- Joins the three star ends of a transformer and offers them to one neutral cable.
- Datum: the middle coil's axis, at the height of the joints.
- Three upright aluminium bars, 30 mm wide, their front faces in one plane, at x = -192, 28 and 248. Each is bolted with one M8 between wide washers, 24 mm across; their own slots allow 4 mm of height.
- The coils may stand up to 3 mm off along the row, either way.
- Cable: M10 lug at the left end, on a pad 30 mm wide with an 11 mm hole 20 mm from the end. A live terminal in front reaches left to x = -235; keep the lug outside it.
- Room: x = -320 to 290.
- Current up to 144 A. A hand may pull the cable forward with 150 N.
- 600 a year.

All three joints lie in one plane, so a straight flat bar is enough: 548 x 30 x 4.76 mm, laser-cut with no bends.

The width comes from the lug pad. It gives 143 mm² and 1 A/mm², or 1.4 A/mm² beside a bolt slot. The three slots are 9 mm wide with 6 mm of travel along the bar. They cross the upright slots behind them, so each joint finds its place without pulling on a coil.

The left end runs to x = -285, which puts the cable hole at -265, 30 mm outside the live terminal's edge. That end is a cantilever. From the edge of the first joint's washer the lever is about 61 mm: 150 × 61 / 113 = 81 MPa, about half the yield of 6101-T6. If the clamped joint gave the slotted section no help, that would see 150 × 73 / 79 = 138 MPa, still below yield. Its contact faces are tinned, because aluminium's oxide would spoil the bolted contacts.

CAD program (FreeCAD, mm):

```python
"""Neutral bar, drawn flat. The origin is the middle of its back face, 11 mm left of the brief's datum; y is up and z forward."""

import FreeCAD as App
import Part
from FreeCAD import Vector

PLATE = 4.76
CORNER = 1.5
M8_HOLE = 9
M10_HOLE = 11
SLOT_X = 6
PITCH = 220
LIMBS = (-PITCH, 0, PITCH)
BAR_W, BAR_HOLE_AT = 30, 20
START_X = 28
NEUTRAL_END = -285
NEUTRAL_L = PITCH + START_X + BAR_W / 2 - NEUTRAL_END
NEUTRAL_HOLES = [(BAR_HOLE_AT - NEUTRAL_L / 2, 0, M10_HOLE)] + [(x + START_X - NEUTRAL_END - NEUTRAL_L / 2, 0, M8_HOLE, SLOT_X) for x in LIMBS]


def opening(d, travel=0):
    r = d / 2
    if not travel:
        return Part.Face(Part.Wire(Part.makeCircle(r)))
    t = travel / 2
    return Part.Face(Part.Wire([
        Part.LineSegment(Vector(-t, -r, 0), Vector(t, -r, 0)).toShape(),
        Part.Arc(Vector(t, -r, 0), Vector(t + r, 0, 0), Vector(t, r, 0)).toShape(),
        Part.LineSegment(Vector(t, r, 0), Vector(-t, r, 0)).toShape(),
        Part.Arc(Vector(-t, r, 0), Vector(-t - r, 0, 0), Vector(-t, -r, 0)).toShape(),
    ]))


length = NEUTRAL_L
width = BAR_W
thickness = PLATE
holes = NEUTRAL_HOLES
corner = CORNER

plate = Part.makeBox(length, width, thickness, Vector(-length / 2, -width / 2, 0))
plate = plate.makeFillet(corner, [e for e in plate.Edges if e.BoundBox.ZLength > thickness / 2])
for x, y, *size in holes:
    hole = opening(*size).extrude(Vector(0, 0, thickness))
    plate = plate.cut(hole.translated(Vector(x, y, 0)))

result = plate
Part.show(result)
```
